One finger of a two-finger gripper is turned by a servo and drives its partner at equal speed the other way. With its pivot as datum, the partner's pivot is 13.3 mm inward and carries gear teeth of module 0.55 and 20° pressure angle, 24 to the full circle, with a gap between two teeth facing this pivot when shut; the partner's serrated jaw meets this one midway, with its tip 35 mm forward and a pencil notch centred about 19 mm forward. The servo's horn has a 7 mm hub reaching 2.2 mm above the face next to the gripper's frame, then a 1.5 mm arm, 14 mm long to its tip centre. It swings from 3° past shut to 60° open and must stand 0.18 N m at the servo, all of it passed on through the teeth if only the partner is blocked; 200 a year are used in classrooms for 10 g objects.

Small teeth and a flat jaw suit a PLA print laid flat in fine layers, which draws every tooth in the layer plane.

The finger is 5 mm thick, enough to sink the horn's hub and arm. At worst the mesh carries 180 N mm ÷ 6.6 mm = 27 N, about 50 MPa at the root of a tooth loaded at its tip. That is near PLA's strength and is to be tested. A sector of 14 teeth covers the swing.

The horn's arm points 30° outward of the jaw. Straight ahead, its recess would break out at the throat behind the notch, where the finger's edge is only 2 mm inward of the pivot. The recess stands at least 0.15 mm clear of the horn, and only crush ribs grip it, so the layers don't split.

The jaw has six serrations and a round notch 3.3 mm deep. With a like notch opposite, 6.7 mm remains when shut, so a 7 mm pencil is gripped. The back ends in a pointed heel.

The model, in FreeCAD:

```python
"""Driven finger."""

import FreeCAD as App
import Part
from FreeCAD import Vector
from math import acos, cos, degrees, pi, radians, sin, tan

SERVO_SHOULDER = 22.6
TAB_TOP = 18.5
SPLINE_TOP = 29.5
SEAT_PLAY = 0.4  # a side, round the case where it isn't seated
THRUST_GAP = 0.3  # running gap of the finger to the gripper's frame
HORN_HUB_D = 7
HORN_TIP_D = 4
HORN_REACH = 14
HORN_ARM = 1.5
HORN_TAPER = (HORN_HUB_D - HORN_TIP_D) / 2 / HORN_REACH  # of each flank
HORN_PLAY, HORN_GRIP = 0.15, 0.05  # a side: the seat's walls stand clear and only its crush ribs are tight, so the horn has no play and doesn't split the print
RIB_D, HUB_RIBS, ARM_RIB_X = 2, 3, 12  # crush ribs round the hub, and on both flanks of an arm, where they carry the torque
LEAD_IN = 0.4  # chamfer on seats and ends
PIVOT_D = 2
PIVOT_GRIP = 2 * PIVOT_D
FRAME_TOP = 9.8
GRIP_SERVO_X = FRAME_TOP - TAB_TOP  # the servo's bottom
FRAME_BOTTOM = GRIP_SERVO_X + SERVO_SHOULDER + SEAT_PLAY + PIVOT_GRIP
MODULE, TEETH, PRESSURE_ANGLE, TOOTH_THINNING = 0.55, 24, 20, 0.05  # teeth to the full circle
GEAR_PLAY = 0.1  # on the centre distance; the play of the servo's fixing screws in their holes sets the mesh
PIVOT_SPAN = MODULE * TEETH + GEAR_PLAY
FINGER_THICK, FINGER_LENGTH, POINT_R = 5, 35, 0.5
JAW_FACE = (GEAR_PLAY - PIVOT_SPAN) / 2
SERRATIONS, SERRATION_PITCH, SERRATION_SLOPE, SERRATION_DEPTH = 6, 2, 1.4, 0.6
NOTCH_BOTTOM, NOTCH_SPUR, SPUR_FOOT = (-3.3, 19), (-5, 14.8), (-3.3, 12.8)
DRIVEN_BACK = ((6.5, 30.2), (10, 21.5), (12.3, -2.3), (4.5, -3))  # crown, start of the straight, heel, root
DRIVEN_THROAT = (-2, 5.4)
DRIVEN_SECTOR = (30, 14)
FINGER_HORN_ANGLE = 30
FINGER_RECESS = 14.5
FINGER_Z = FRAME_BOTTOM + THRUST_GAP - GRIP_SERVO_X  # on the servo
ORIGIN, UP = Vector(0, 0, 0), Vector(0, 0, 1)


def polar(radius, angle):
    return Vector(radius * cos(radians(angle)), radius * sin(radians(angle)), 0)


def horn_outline(reach=HORN_REACH, play=0.0):
    """A horn's tapered arm along +x, or the recess that takes it."""
    root = HORN_HUB_D / 2 + play
    tip, flank = root - HORN_TAPER * reach, degrees(acos(HORN_TAPER))
    end = Vector(reach, 0, 0)
    root_right, root_left = polar(root, -flank), polar(root, flank)
    tip_right, tip_left = end + polar(tip, -flank), end + polar(tip, flank)
    return Part.Wire([
        Part.LineSegment(root_right, tip_right).toShape(),
        Part.Arc(tip_right, Vector(reach + tip, 0, 0), tip_left).toShape(),
        Part.LineSegment(tip_left, root_left).toShape(),
        Part.Arc(root_left, Vector(-root, 0, 0), root_right).toShape(),
    ])


def crush_rib(height):
    """A round rib on z = 0, with a lead-in at its top."""
    rib = Part.makeCylinder(RIB_D / 2, height)
    return rib.makeChamfer(LEAD_IN, [e for e in rib.Edges if e.CenterOfMass.z > height - LEAD_IN / 2])


def horn_seat(depth, floor, reach):
    """What is cut away for a horn: the recess with its lead-in above z = 0, the hub's hole below, both less their crush ribs."""
    stand_off = RIB_D / 2 - HORN_GRIP  # of a rib's centre, from the horn
    recess = Part.Face(horn_outline(reach, HORN_PLAY)).extrude(Vector(0, 0, depth - LEAD_IN))
    lead_in = Part.makeLoft(
        [horn_outline(reach, flare + HORN_PLAY).translated(Vector(0, 0, depth - LEAD_IN + flare)) for flare in (0, LEAD_IN)],
        True, True)
    hub = Part.makeCylinder(HORN_HUB_D / 2 + HORN_PLAY, floor, Vector(0, 0, -floor))
    seat = recess.multiFuse([lead_in, hub]).removeSplitter()

    ribs = []
    for k in range(HUB_RIBS):
        rib = crush_rib(floor).translated(Vector(HORN_HUB_D / 2 + stand_off, 0, -floor))
        ribs.append(rib.rotated(ORIGIN, UP, 180 + k * 360 / HUB_RIBS))
    for way in (1, -1):
        y = way * (HORN_HUB_D / 2 - HORN_TAPER * ARM_RIB_X + stand_off)
        ribs.append(crush_rib(HORN_ARM + LEAD_IN).translated(Vector(ARM_RIB_X, y, 0)))
    return seat.cut(ribs)


def tooth_outline():
    """One involute tooth along +x, with radial flanks inside the base circle."""
    pitch_r, pressure = MODULE * TEETH / 2, radians(PRESSURE_ANGLE)
    radii = (pitch_r * cos(pressure), pitch_r, pitch_r + MODULE)

    def half_angle(radius):
        roll = acos(radii[0] / radius)
        return degrees((pi * MODULE / 2 - TOOTH_THINNING) / (2 * pitch_r) + tan(pressure) - pressure - tan(roll) + roll)

    left, right = ([polar(radius, way * half_angle(radius)) for radius in radii] for way in (1, -1))
    return Part.Wire([
        Part.LineSegment(left[0], ORIGIN).toShape(),
        Part.LineSegment(ORIGIN, right[0]).toShape(),
        Part.Arc(*right).toShape(),
        Part.LineSegment(right[-1], left[-1]).toShape(),
        Part.Arc(left[2], left[1], left[0]).toShape(),
    ])


def finger(side, back, throat, sector):
    """A flat serrated jaw on a gear sector; side is the sign of x that is outward."""
    def at(point):
        return Vector(side * point[0], point[1], 0)

    crown, straight, heel, root = back
    saw = [(JAW_FACE + SERRATION_DEPTH * (k % 2), FINGER_LENGTH - SERRATION_PITCH * (k // 2) - SERRATION_SLOPE * (k % 2)) for k in range(2 * SERRATIONS + 1)]
    first, count = sector
    thick = Vector(0, 0, FINGER_THICK)

    edges = Part.makePolygon([at(p) for p in saw]).Edges
    edges.append(Part.Arc(at(saw[-1]), at(NOTCH_BOTTOM), at(NOTCH_SPUR)).toShape())
    edges += Part.makePolygon([at(p) for p in (NOTCH_SPUR, SPUR_FOOT, throat, root, heel, straight)]).Edges
    edges.append(Part.Arc(at(straight), at(crown), at(saw[0])).toShape())
    jaw = Part.Face(Part.Wire(edges)).extrude(thick)
    corners = [at(corner) + thick * 0.5 for corner in (heel, saw[0])]
    jaw = jaw.makeFillet(POINT_R, [e for e in jaw.Edges if any(e.CenterOfMass.distanceToPoint(c) < 0.01 for c in corners)])

    gear = [Part.makeCylinder(MODULE * (TEETH - 2.5) / 2, FINGER_THICK)]  # root circle
    tooth = Part.Face(tooth_outline()).extrude(thick)
    for k in range(count):
        gear.append(tooth.rotated(ORIGIN, UP, 90 + side * (first + k * 360 / TEETH)))
    return jaw.multiFuse(gear).removeSplitter()


floor = SPLINE_TOP - FINGER_Z
part = finger(1, DRIVEN_BACK, DRIVEN_THROAT, DRIVEN_SECTOR)
seat = horn_seat(FINGER_THICK - floor, floor, FINGER_RECESS)
seat.Placement = App.Placement(Vector(0, 0, floor), App.Rotation(UP, 90 - FINGER_HORN_ANGLE))

result = part.cut(seat)
Part.show(result)
```
